This is the outer half of a car's telescoping steering shaft. Measured from its column end, the first 16 mm stand in a welded socket, a double-D of 25.6 by 20.1 mm, whose tongues lie along the flats as far as 32 mm. A double-D shaft, 19.05 by 14 mm, slides inside on a nylon bearing 14.08 mm over its flats. A groove in the shaft's lower flat, 6.35 mm wide and 1.7 deep, must meet a stop: its far end is at 128.5 mm with the shaft pushed in, its near end at 123.5 mm with the shaft drawn out. The shaft's tip is then at 118 mm, and at least 110 mm of it must stay covered. A rubber boot grips the mouth; its two ridges, 3.2 mm wide and 0.7 high, lie across the flats 19 mm from the mouth. The torque is 100 N m, and 300 N m once without breaking. Road water reaches it; 20,000 are needed a year.

The section does most of the work, so it stays the same from end to end: 25.4 by 20 mm outside, 19.15 by 14.1 inside. It is drawn S355 tube with the bore sized by a broach, and painted.

- **Length:** 240 mm, which covers 122 mm of the shaft at full length.
- **Wall:** 2.95 mm on the flats. At 300 N m the plain wall sees 300,000/(2 × 339 × 2.95) = 150 MPa in shear. Where the boot's notches leave 2.25 mm it is about 200 MPa, right at the steel's shear yield of 205.
- **Stop:** the groove's two end positions leave 5 mm between them, so a 5 mm dimple stands at 126 mm. It is staked 1.2 mm inwards after the shaft is in, and clears the groove's floor. S355 is soft enough for that.
- **Notches:** 4.2 mm wide and 0.7 deep, at 221 mm.

The flats also push the open mouth apart, which is the place to watch in the torque test.

The part in CadQuery (millimetres):

```python
"""Tube."""

import cadquery as cq

BOOT_START = 289
TUBE_START = 74
STAKE_AT = 200
TUBE_END = 314
TUBE_DD = (25.4, 20)
TUBE_BORE = (19.15, 14.1)
STOP_D = 5
STOP_H = 1.2
RIDGE_AT = 6
RIDGE_H = 0.7
NOTCH_W = 4.2


def double_d(size, length):
    flats = cq.Workplane("XZ").rect(2 * size[0], size[1]).extrude(-length)
    return cq.Workplane("XZ").circle(size[0] / 2).extrude(-length).intersect(flats)


staked = True

length = TUBE_END - TUBE_START
tube = double_d(TUBE_DD, length).cut(double_d(TUBE_BORE, length))

notches = (
    cq.Workplane("XY")
    .pushPoints([(0, BOOT_START + RIDGE_AT - TUBE_START, side * TUBE_DD[1] / 2) for side in (1, -1)])
    .box(TUBE_DD[0], NOTCH_W, 2 * RIDGE_H)
)
tube = tube.cut(notches)

if staked:  # the slide's stop is a dimple in the lower flat; its flanks slope, and are drawn square
    stop = cq.Workplane("XY").circle(STOP_D / 2).extrude(STOP_H)
    tube = tube.cut(stop.translate((0, STAKE_AT - TUBE_START, -TUBE_DD[1] / 2)))
    tube = tube.union(stop.translate((0, STAKE_AT - TUBE_START, -TUBE_BORE[1] / 2)))

result = tube
```
